The saddle joins a robot's vertical guides and ball nut to the tool in front, past a fixed cover. 400 a year.

Origin: the rails' seat, midway between the rails, at the saddle's middle; x along the travel, y across, z forward.

- Four guide blocks, tops at z 10, centred at x ±15, y ±29, M3 threads 10 x 15 apart.
- Ball nut on z 19: body 24 x 30; flange seated at x 30, M4 on a 32 circle at 45 degrees.
- Cross plate at z 64: M4 at x ±19, y ±51.
- The cover's edges stand at y ±40; the housing's lips at y ±49, up to z 38.
- A switch flag sits on a face at y 41.5 looking inward: M3 at x -6.5 and 3.5, z 20.5.

The drive pushes with up to 220 N, which the tool may meet at z 130.

Only two 9 mm gaps, between cover and lips, lead from the guides to the front. So the saddle is a web on the blocks with an ear through each gap and a pad on each ear. Milled from a solid block, about 70 % would become chips. At 24 m a year I still extrude the section in 6063-T6, then mill seats, pads and ends.

The ears are 6.5 thick, with 1.5 to the cover and 1 to the lips. They are 60 long in the direction that bends: 220 N acting about 115 ahead of the web gives 3 MPa. The same push puts about 400 N on each block.

The web is 5.5 thick under the M3 heads. A boss around the screw is bored to 24.1 from the block seats, so the nut runs parallel to the rails. Two 5.5 mm holes cross boss and far ear to let a driver reach the flag's screws.

CAD program (CadQuery, mm):

```python
"""Z saddle."""

import math
import cadquery as cq

RAIL_TOP = 10
Z_RAIL_Y = 29
Z_BLOCK_X = 15
Z_BLOCK_GRIP = 5.5
Z_SADDLE_X = 30
Z_EAR_Y = (41.5, 48)
Z_PAD_Y = 59
Z_PAD_Z = (40, 64)
NUT_LENGTH, NUT_SEAT = 30, 24.1
SCREW_Z = 19
NUT_D = 24
NUT_HOLES = 16 / math.sqrt(2)
NUT_BOSS = 16.5
Z_FLAG = (-1.5, Z_EAR_Y[0], 20.5)

web_top = RAIL_TOP + Z_BLOCK_GRIP
block_points = [
    (x + i, y + j)
    for x in (-Z_BLOCK_X, Z_BLOCK_X)
    for i in (-5, 5)
    for y in (-Z_RAIL_Y, Z_RAIL_Y)
    for j in (-7.5, 7.5)
]

# Web, ears and pads
saddle = (
    cq.Workplane("YZ")
    .polyline([
        (-Z_EAR_Y[1], RAIL_TOP),
        (Z_EAR_Y[1], RAIL_TOP),
        (Z_EAR_Y[1], Z_PAD_Z[0]),
        (Z_PAD_Y, Z_PAD_Z[0]),
        (Z_PAD_Y, Z_PAD_Z[1]),
        (Z_EAR_Y[0], Z_PAD_Z[1]),
        (Z_EAR_Y[0], web_top),
        (-Z_EAR_Y[0], web_top),
        (-Z_EAR_Y[0], Z_PAD_Z[1]),
        (-Z_PAD_Y, Z_PAD_Z[1]),
        (-Z_PAD_Y, Z_PAD_Z[0]),
        (-Z_EAR_Y[1], Z_PAD_Z[0]),
    ])
    .close()
    .extrude(Z_SADDLE_X, both=True)
)

# Nut boss and its bore
boss = (
    cq.Workplane("YZ", origin=(0, 0, SCREW_Z))
    .rect(2 * NUT_BOSS, 32)
    .extrude(Z_SADDLE_X, both=True)
    .edges("|X")
    .fillet(1)
)
bore = (
    cq.Workplane("YZ", origin=(0, 0, SCREW_Z))
    .circle(NUT_D / 2 - 0.75)
    .extrude(Z_SADDLE_X, both=True)
)
nut_seat = (
    cq.Workplane("YZ", origin=(Z_SADDLE_X, 0, SCREW_Z))
    .circle(NUT_SEAT / 2)
    .extrude(-(NUT_LENGTH + 1))
)
saddle = saddle.union(boss).cut(bore).cut(nut_seat)

# M3 clearance holes for the rail blocks
block_holes = (
    cq.Workplane("XY", origin=(0, 0, RAIL_TOP))
    .pushPoints(block_points)
    .circle(3.4 / 2)
    .extrude(Z_BLOCK_GRIP)
)

# M4 tapped holes for the nut and the cross plate
nut_holes = (
    cq.Workplane("YZ", origin=(Z_SADDLE_X, 0, SCREW_Z))
    .rarray(2 * NUT_HOLES, 2 * NUT_HOLES, 2, 2)
    .circle(4 / 2)
    .extrude(-9)
)
cross_plate_holes = (
    cq.Workplane("XY", origin=(0, 0, Z_PAD_Z[1]))
    .rarray(2 * 19, 2 * 51, 2, 2)
    .circle(4 / 2)
    .extrude(-11)
)

# M3 tapped holes for the flag, through the ear
flag_holes = (
    cq.Workplane("XZ", origin=Z_FLAG)
    .pushPoints([(-5, 0), (5, 0)])
    .circle(3 / 2)
    .extrude(-(Z_EAR_Y[1] - Z_EAR_Y[0]))
)
# way for the driver
driver_holes = (
    cq.Workplane("XZ", origin=Z_FLAG)
    .pushPoints([(-5, 0), (5, 0)])
    .circle(5.5 / 2)
    .extrude(2 * Z_EAR_Y[1])
)

result = (
    saddle
    .cut(block_holes)
    .cut(nut_holes)
    .cut(cross_plate_holes)
    .cut(flag_holes)
    .cut(driver_holes)
)
```
